The wearer's short forearm steers a prosthesis through this cup. Measure from its mouth plane and the forearm shell's axis.
- Liner: 47 x 56 mm outside at the mouth, 76 mm deep, with a rounded end. Its middle starts 8.5 mm off the axis toward the crook and slants back across it by 13°. Seen into the mouth, this plane is turned 14° anticlockwise about the axis from the short axis of the shell's seat.
- Shell: an oval seat 68.4 x 70.8 mm, 18 mm deep, with a shoulder; bonded.
- Upper arm: at 105° of bend it needs an oval of 55 x 61 mm. The elbow's axis lies 23 mm behind the mouth, 16.5 mm toward the crook.
- An eight-way receptacle, 13 x 9 mm, faces the elbow behind the limb, 26.5 mm off the axis and 25° clockwise from that plane. Its catches suit a 2 mm panel.
- Air leaves at the tip through a 3 mm tube, slanted 45° toward the crook.
- Sweat must not reach the wiring beyond.
- Load: about 18 N m at the elbow, with 5 kg in the hand and the forearm level.
- Ten a year, each to a scan.

The cup has two outlines to join: the limb's, which slants, and the shell's seat, which does not. I make a tapered cup with a 2 mm wall and set it in an oval rim, 68 x 70.4 mm and 18 mm long. That leaves 0.4 mm across the seat for glue. At 18 N m the wall bends at about 4.4 MPa where it leaves the rim (18 000 N mm / 4080 mm³), and PA12 breaks near 45 MPa.

Each cup follows a scan, so it is printed in PA12 powder, mouth up, and the powder pours out.

Behind the limb the rim is a hollow shell with a 2 mm face. The receptacle snaps into that face, and its wires run on outside the cup. The limb's side stays closed except for the air's way. At the tip a boss, 6.4 mm across and 9 mm long, takes the tube 5 mm deep, which leaves room for a bond. The edge at the crook is trimmed to the upper arm's oval at full bend, so the rim does not pinch it.

The model, in CadQuery:

```python
"""Limb cup. x runs along the shell's axis toward the tip, and the mouth plane is x = 31. The crook lies toward +y, turned 14° toward -z."""

import math
import cadquery as cq

ELBOW_AT, ELBOW_TILT = (8, 16, -4), -14
ELBOW_RANGE = 105
PLAY, FIT = 0.2, 0.4  # at a seam between printed pieces; across a pocket or spigot, whose sintered faces stray 0.15
CROOK_PLAY = 1
VENT_TUBE = (3, 2)
VENT_BOSS = (6.4, 9)
VENT_SEAT = 5
VENT_SLANT = 45
CUP_ROWS = [(31, 25.5, 30), (55, 25.5, 29.5), (80, 24, 27.5), (96, 19, 21.5), (105, 12, 13), (109, 4, 4)]
CUP_OFFSET, CUP_SLANT = 8.5, 13  # of its mouth's middle from the shell's axis, toward the crook; degrees by which its middle line slants back
CUP_WALL = 2
CUP_RIM = (34, 35.2)
CUP_RIM_LONG = 18
HARNESS_ANGLE, HARNESS_AT, ELBOW_WAYS = 191, 26.5, (13, 9)  # the eight-way receptacle in the cup's rim, behind the limb
CUFF_ROWS = [(-132, 31.5, 31, 6), (-85, 31, 32, 2.5), (-45, 30, 33.5, -0.5), (-10, 29, 32.5, -0.5), (25, 29, 32, 0)]  # x, half depth, half width, lean
CUFF_WALL = 2.4
ELBOW = cq.Location(ELBOW_AT, (1, 0, 0), ELBOW_TILT)
FULL_BEND = ELBOW * cq.Location((0, 0, 0), (0, 0, 1), -ELBOW_RANGE)
ELBOW_SOCKET = cq.Location((0, 0, 0), (1, 0, 0), HARNESS_ANGLE) * cq.Location(
    cq.Plane(origin=(CUP_ROWS[0][0], HARNESS_AT, 0), xDir=(0, 0, 1), normal=(-1, 0, 0))
)


def outline(x, middle, a, b, count=20):
    """Points round an elliptical section across x."""
    turns = [2 * math.pi * k / count for k in range(count)]
    return [cq.Vector(x, middle - a * math.sin(turn), -b * math.cos(turn)) for turn in turns]


def loop(points):
    return cq.Wire.assembleEdges([cq.Edge.makeSpline(points, periodic=True, parameters=list(range(len(points) + 1)))])


def lofted(rows):
    return cq.Solid.makeLoft([loop(outline(*row)) for row in rows])


ARM_IN_CUFF = [half - CUFF_WALL + CROOK_PLAY for half in CUFF_ROWS[-1][1:3]]


def upper_arm():
    """The room that the wearer's upper arm needs at full bend."""
    arm = cq.Workplane("YZ").ellipse(*ARM_IN_CUFF).extrude(-80)
    return cq.Workplane(obj=arm.val().moved(FULL_BEND))


def vent_inlet():
    """On the inside of the limb cup's tip, with z slanting out toward the front."""
    tip = CUP_ROWS[-1][0] - CUP_WALL
    place = (
        cq.Location((0, 0, 0), (1, 0, 0), ELBOW_TILT)
        * cq.Location((tip, cup_middle(tip), 0), (0, 0, 1), VENT_SLANT)
        * cq.Location((0, 0, 0), (0, 1, 0), 90)
    )
    return cq.Workplane(cq.Plane(place))


def vent_boss():
    return vent_inlet().circle(VENT_BOSS[0] / 2).extrude(VENT_BOSS[1])


def vent_bores():
    """The air's way through a boss, and the tube's seat."""
    long = VENT_BOSS[1]
    way = vent_inlet().workplane(offset=-VENT_SEAT).circle((VENT_TUBE[1] + FIT) / 2).extrude(long + VENT_SEAT)
    seat = vent_inlet().workplane(offset=long - VENT_SEAT).circle((VENT_TUBE[0] + PLAY) / 2).extrude(VENT_SEAT + 1)
    return way.union(seat)


def cup_middle(x):
    return CUP_OFFSET - (x - CUP_ROWS[0][0]) * math.tan(math.radians(CUP_SLANT))


def cup_body(inset=0, past=0):
    """The limb cup's outside, or a face so far within it; past draws its mouth out."""
    rows = []
    for k, (x, a, b) in enumerate(CUP_ROWS):
        before, after = CUP_ROWS[max(k - 1, 0)], CUP_ROWS[min(k + 1, len(CUP_ROWS) - 1)]
        taper = math.atan2(before[1] - after[1], after[0] - before[0])
        x, a, b = x - (inset * math.sin(taper) if k else past), a - inset * math.cos(taper), b - inset * math.cos(taper)
        rows.append((x, cup_middle(x), a, b))
    return cq.Workplane(obj=lofted(rows)).rotate((0, 0, 0), (1, 0, 0), ELBOW_TILT)


def mouth(offset=0):
    return cq.Workplane("YZ", origin=(CUP_ROWS[0][0] + offset, 0, 0))


# behind the limb the rim is a shell, with the receptacle in its face
front = cq.Workplane("XY").box(200, 50, 100, centered=(True, False, True)).rotate((0, 0, 0), (1, 0, 0), ELBOW_TILT)
hollow = mouth(CUP_WALL).ellipse(*(half - CUP_WALL for half in CUP_RIM)).extrude(CUP_RIM_LONG).cut(front)

beyond_mouth = mouth(CUP_WALL / 2).rect(200, 200).extrude(100)
socket = cq.Workplane(cq.Plane(ELBOW_SOCKET)).box(*(size + 0.3 for size in ELBOW_WAYS), 3 * CUP_WALL)

cup = (
    mouth()
    .ellipse(*CUP_RIM)
    .extrude(CUP_RIM_LONG)
    .cut(hollow)
    .union(cup_body(0, 1).intersect(beyond_mouth))
    .union(vent_boss())
    .cut(cup_body(CUP_WALL, 1))
    .cut(upper_arm())
    .cut(vent_bores())
    .cut(socket)
)

result = cup
```
